- One of two upright side plates of a crawler track's frame, standing 88.9 apart; the same piece serves all four places. 160 a year.
- Datum: x forward from the hull's rear wall, z up from the ground.
- End wheel hubs, 69.85 diameter: (25, 135) and (1012, 118).
- Bogie pins, 24.96: (330, 173) and (745, 173). Bogie hubs, also 69.85, sit 110 either side and 55 lower; they must stop after rising 10.
- Cross bars, 25.4: (357, 261), (398, 395), (726, 221), (675, 347).
- Tensioner: its axis runs back from (1122, 243.5), rising 20.4 degrees. An M12 bolt crosses 140 along it; nuts 338 to 373 along need a 24 mm spanner. Its guide, a tube 63.5 deep, is welded between the plates from 100 to 325 along.
- Mounting pads, 156 × 102, on the inner plate at (245, 265) and (875, 265).
- Keep clear: sprocket radius 142 at (195, 515); belt lugs at z 70 below, and 48 above the tensioner's axis.
- Load: 2.8 kN a plate, at worst all on one hub. Grit and salt.

Everything this plate holds lies in one plane, so a flat laser-cut profile in 7.94 mm S355 locates it all without machining. Holes for hubs and bars are 0.3 oversize for welding; the pin holes are 25.4. At 2.8 kN a pin presses on its hole with only 14 MPa.

The neighbours draw the outline. The lower edge lies at z 163, where a bogie hub meets it after rising 10, and it bulges down round each pin. At the ends the plate wraps each hub only from within the belt, which keeps it about 17 above the lugs at the front.

The sloping rear edge passes 8 clear of the sprocket. Behind the tensioner the top edge stays 18 above its axis, 30 below the lugs. The guide stands 32 above the axis, only 16 below them, so a lug touches the guide's rear end once the belt sags about 18 at mid-span. A notch 66 long in the top edge admits the spanner. Three more windows lie between the bars and pins.

The part in build123d (millimetres):

```python
"""Frame plate, drawn flat: x is the brief's x, y is its height z above the ground, and z runs through the thickness."""

import math
from build123d import *

T8 = 7.94
CLEAR = {4: 4.5, 6: 6.6, 8: 9, 10: 11, 12: 13.5, 14: 15.5, 16: 17.5, 20: 21, 24: 25}
WELD_PLAY = 0.3  # a cut hole is so much wider than what is welded into it
CARCASS = 18
STUD_H = 27
WHEEL_D = 146.05
WHEEL_Z = STUD_H + CARCASS + WHEEL_D / 2
REAR_WHEEL, FRONT_WHEEL, IDLER = (25, 135), (1012, WHEEL_Z), (1122, 243.5)  # round all wheels and the sprocket, the belt's cords measure 40 pitches of 79
SPROCKET = (195, 515)
SPROCKET_R = 142
BOGIE_X, BOGIE_SPAN, BOGIE_RISE = (330, 745), 110, 55
BOGIE_Z = WHEEL_Z + BOGIE_RISE
FRAME_LOW = 163
STAY_HOLES, STAY_LEAN, STAY_BAR_D = ((92, 232), (52, 188)), (17, -22), 25.4
HUB_D = 69.85
SADDLE_R = 44
FRAME_EDGE = (25, 18)
PIN_HOLE = 25.4
GUIDE_S = (100, 325)
FORK_STOP_S = 140


def sin(a):
    return math.sin(math.radians(a))


def cos(a):
    return math.cos(math.radians(a))


def polar(r, a, about=(0, 0)):
    return about[0] + r * cos(a), about[1] + r * sin(a)


def heading(p, q):
    return math.degrees(math.atan2(q[1] - p[1], q[0] - p[0]))


TRACK_WHEELS = [(SPROCKET, SPROCKET_R), *[(c, WHEEL_D / 2) for c in (
    REAR_WHEEL, (BOGIE_X[0] - BOGIE_SPAN, WHEEL_Z), FRONT_WHEEL, IDLER)]]
RUN_OUT = [heading(a, b) - math.degrees(math.acos((ra - rb) / math.dist(a, b))) for (a, ra), (b, rb) in zip(TRACK_WHEELS, TRACK_WHEELS[1:] + TRACK_WHEELS[:1])]
SLIDE_ANGLE = RUN_OUT[-1] - 90


def slide(s, n=0):
    """A point s behind the idler and n above the tensioner's axis."""
    return polar(n, RUN_OUT[-1], polar(-s, SLIDE_ANGLE, IDLER))


def holes(points, d):
    """Round holes in the open sketch."""
    with Locations(*[tuple(p) for p in points]):
        Circle(d / 2, mode=Mode.SUBTRACT)


def outline(*points):
    """A polygon in the open sketch, whichever way round it is listed."""
    area = sum(p[0] * q[1] - p[1] * q[0] for p, q in zip(points, points[1:] + points[:1]))
    Polygon(*(points if area > 0 else points[::-1]), align=None)


def stay_holes(k):
    return [polar(r, 90 - STAY_LEAN[k], (BOGIE_X[k], BOGIE_Z)) for r in STAY_HOLES[k]]


(front, rear), (beside, behind) = GUIDE_S, FRAME_EDGE
with BuildPart() as part:
    with BuildSketch():
        outline(polar(SADDLE_R, -45, REAR_WHEEL), (REAR_WHEEL[0] + 100, FRAME_LOW), (FRONT_WHEEL[0] - 90, FRAME_LOW), polar(SADDLE_R, 225, FRONT_WHEEL), FRONT_WHEEL,
                polar(SADDLE_R, 25, FRONT_WHEEL), slide(front + 5, -45), slide(front + 5, beside), slide(rear + 40, beside), slide(rear + 40, behind), slide(745, behind),
                (85, 222), polar(SADDLE_R, 125, REAR_WHEEL), REAR_WHEEL)
        with Locations(*[(x, BOGIE_Z) for x in BOGIE_X]):
            Circle(32)
        with BuildSketch(mode=Mode.SUBTRACT) as windows:
            outline((436, 385), (550, 355), (530, 312), (432, 330))
            outline((441, 235), (540, 235), (535, 210), (440, 205))
            outline((675, 301), (774, 294), (767, 262), (673, 253))
            outline(slide(rear + 9, 50), slide(rear + 75, 50), slide(rear + 75, -38), slide(rear + 9, -38))  # the notch for a 24 mm spanner
            fillet(windows.vertices(), 6)
        holes([REAR_WHEEL, FRONT_WHEEL], HUB_D + WELD_PLAY)
        holes([(x, BOGIE_Z) for x in BOGIE_X], PIN_HOLE)
        holes(stay_holes(0) + stay_holes(1), STAY_BAR_D + WELD_PLAY)
        holes([slide(FORK_STOP_S)], CLEAR[12])
    extrude(amount=T8)

result = part.part
```
